A mower's blade motor stands in a cup that slides up and down through the chassis floor, and the gap round it must stay watertight. Heights count down from the floor's underside. The cup is 68 mm across, growing to 70 mm higher up. At the middle setting its clamping land lies 37 to 43 mm down, for a 5 mm band; from there the cup moves 20 mm either way. At the floor, a bolted ring with a 111.6 mm bore has a groove 1.9 mm deep, from radius 57 to 60.6 mm, to hold the upper edge. Between bore and groove the ring's lip stays 1.45 mm below the floor, to let the seal's wall through. Only the cup's weight, about 10 N, pulls it down, so the seal may take just a small part of that. Clippings, rain and frost; 40,000 a year.

A plain sleeve would have to stretch by 20 mm and could hold the cup up, so the travel must come from bending. I use seven flanks of 1 mm EPDM, which stays supple in frost and weather.

The rounded folds run between radii of about 37 and 54 mm. That keeps them off the cup and inside the ring's bore.

At the middle setting the folded part is 30.5 mm high. At the lowest cut it is 50.5 mm, or 7 mm a flank, which opens the folds without pulling them straight. At the highest cut 10.5 mm remain, and three outer folds of 3 mm each still fit. I estimate 2 N at full stretch, to be tested.

The cuff is 67.5 mm inside, slightly tight on the cup. The upper edge ends in a 2.5 mm bead, which the 1.9 mm groove squeezes by a quarter. It is pressed in a two-part mould round a core and blown off it.

CAD program (FreeCAD, mm):

```python
"""Bellows. Deep folds in EPDM of 50 Shore A: about 2 N stretches them to the lowest cut, and the cutter weighs 10.

Drawn at the middle setting; z runs up the cup's axis from the ground, and the chassis floor's underside lies at z = 98.
"""

import math

import FreeCAD as App
import Part
from FreeCAD import Vector

FLOOR_Z = 98
CUP_R = 34
BELLOWS_R, BELLOWS_T, BELLOWS_FLANKS, BELLOWS_Z, FOLD_R = (32.5, 58.5), 1, 7, (63.5, 94), 1  # to the corners of the folds, which are rounded
BELLOWS_BEAD = (58.7, 2.5)
BEAD_GROOVE = (57, 60.6, 1.9)
CUFF_Z = (55, 61)
CLAMP_RING_R = (55.8, 72)
CUFF_R, BEAD_Z = CUP_R + BELLOWS_T / 2 - 0.25, FLOOR_Z - BEAD_GROOVE[2] / 2


def bellows_line():
    """The middle of the bellows' wall, from its cuff up to its bead."""
    (inner, outer), (low, top), neck = BELLOWS_R, BELLOWS_Z, CLAMP_RING_R[0] - 1.3
    folds = [(outer if k % 2 else inner, low + (top - low) * k / BELLOWS_FLANKS) for k in range(1, BELLOWS_FLANKS)]
    points = [(CUFF_R, CUFF_Z[0]), (CUFF_R, low), *folds, (neck, top), (neck, BEAD_Z), (BELLOWS_BEAD[0], BEAD_Z)]
    return [Vector(r, 0, z) for r, z in points]


def wall_side(points, offset):
    """One side of the wall, offset to the left of its middle, with rounded corners; it ends on the bead."""
    edges = []
    start = points[0] + Vector(-offset, 0, 0)
    for before, corner, after in zip(points, points[1:], points[2:]):
        a, b = (corner - before).normalize(), (after - corner).normalize()
        normal_a, normal_b = Vector(-a.z, 0, a.x), Vector(-b.z, 0, b.x)
        turn = 1 if a.x * b.z - a.z * b.x > 0 else -1  # 1 to the left, -1 to the right
        setback = FOLD_R * math.tan(a.getAngle(b) / 2)
        centre = corner - a * setback + normal_a * (turn * FOLD_R)
        arc_start = corner - a * setback + normal_a * offset
        arc_middle = centre + (corner - centre).normalize() * (FOLD_R - turn * offset)
        arc_end = corner + b * setback + normal_b * offset
        edges.append(Part.LineSegment(start, arc_start).toShape())
        edges.append(Part.Arc(arc_start, arc_middle, arc_end).toShape())
        start = arc_end
    end = Vector(BELLOWS_BEAD[0] - math.sqrt((BELLOWS_BEAD[1] / 2) ** 2 - offset**2), 0, BEAD_Z + offset)
    edges.append(Part.LineSegment(start, end).toShape())
    return edges, end


middle = bellows_line()
left, left_end = wall_side(middle, BELLOWS_T / 2)
right, right_end = wall_side(middle, -BELLOWS_T / 2)
bead = Part.Arc(left_end, Vector(BELLOWS_BEAD[0] + BELLOWS_BEAD[1] / 2, 0, BEAD_Z), right_end).toShape()
foot = Part.LineSegment(
    Vector(CUFF_R + BELLOWS_T / 2, 0, CUFF_Z[0]), Vector(CUFF_R - BELLOWS_T / 2, 0, CUFF_Z[0])
).toShape()
profile = Part.Face(Part.Wire(left + [bead] + right[::-1] + [foot]))
bellows = profile.revolve(Vector(0, 0, 0), Vector(0, 0, 1), 360)

result = bellows
Part.show(result)
```
